- Needed: the front cross member under the seat of a ride-on robot, 150 a year.
- Datum: the middle of its top face; x runs sideways.
- Seat posts, 30 mm square, stand on it at x = ±193.
- Beams, 30 mm square, meet its rear face at x = ±94 and hold it up. Footrest posts of the same size meet its underside at the same x.
- A 3 mm tray lies on top between the seat posts. The tips of M3 screws stick out 1.5 mm below the tray at x = -72, 40 and 122, on the member's centre line.
- Load: 1,200 N down on one seat post.
- Dry, enclosed. Its ends can be reached by hand.

The seat posts stand 99 mm outside the beams that hold this member, so 1,200 N on one post bends it with 119 N m. A 30 mm square tube in S355 with a 2 mm wall takes that at 64 MPa. The same 30 mm suits every tube that meets it. At 416 mm long its ends are level with the outer faces of the seat posts. Left open, they would have sawn edges that a hand can reach, so each is closed with a ribbed plug for 30 x 30 x 2 tube. The plugs are plastic, so they are pushed in after welding and painting; their 2 mm heads stand out past the posts.

Footrest posts and beams meet it at the same x, so the footrest's load passes straight through the joint and doesn't travel along the tube.

The tray must lie flat, and the screw tips would hold it off. Three holes of 6 mm in the top wall only give each M3 tip room. The load bends the tube at all three, for between the beams its moment fades only towards the far one. The worst is the hole at x = -72: with 1,200 N on the post at x = -193, up to 119 × 166 / 188 = 105 N m is left there. The hole cuts the section modulus from 1,865 to 1,605 mm³, so the nominal stress is 65 MPa, just above that at the beam. Even three times as much at the hole's edge, 196 MPa, stays below the 355 MPa at which the steel yields.

The part in build123d (millimetres):

```python
"""Front bearer. The origin is the middle of the tube, 15 mm below the datum on its top face; z is up."""

from build123d import *

TUBE = 30
TUBE_WALL = 2
TUBE_R = 3
LIGHT = (TUBE, TUBE, TUBE_WALL, TUBE_R)
SEAT_X = 193
POWER_GEAR = {"driver": (-72, 140, 34), "contactor": (40, 50, 56), "converter": (122, 64, 26)}  # x, width, height
NUT_SINK = 7
WELD_ROOT = 0.5
FRONT_BEARER = LIGHT, 2 * SEAT_X + TUBE, [(x, "Z", 6, False) for x, _, _ in POWER_GEAR.values()]  # room for the tips of screws


def tube_holes(section, drilled):
    """For each hole: its places on the near wall and, if it goes through, the far one; its diameter, and that of its chamfer."""
    mouth = lambda along, axis, turn, up=0: Pos(along, 0, up) * Rot(90 * (axis == "Y") + turn, 0, 0) * Pos(0, 0, section[axis == "Z"] / 2)
    return [([mouth(along, axis, turn, *up) for turn in (0, 180)[:1 + through]], d, d + 2 * (section[2] - WELD_ROOT) if through else NUT_SINK) for along, axis, d, through, *up in drilled]


def tube(section, length, drilled):
    width, height, wall, corner = section
    with BuildPart() as part:
        with BuildSketch(Plane.YZ):
            RectangleRounded(width, height, corner)
            RectangleRounded(width - 2 * wall, height - 2 * wall, corner - wall, mode=Mode.SUBTRACT)
        extrude(amount=length / 2, both=True)
        for mouths, d, sink in tube_holes(section, drilled):
            with Locations(*mouths):
                CounterSinkHole(d / 2, sink / 2, TUBE / 2, 90)
    return part.part


result = tube(*FRONT_BEARER)  # each open end takes a ribbed plug after painting
```
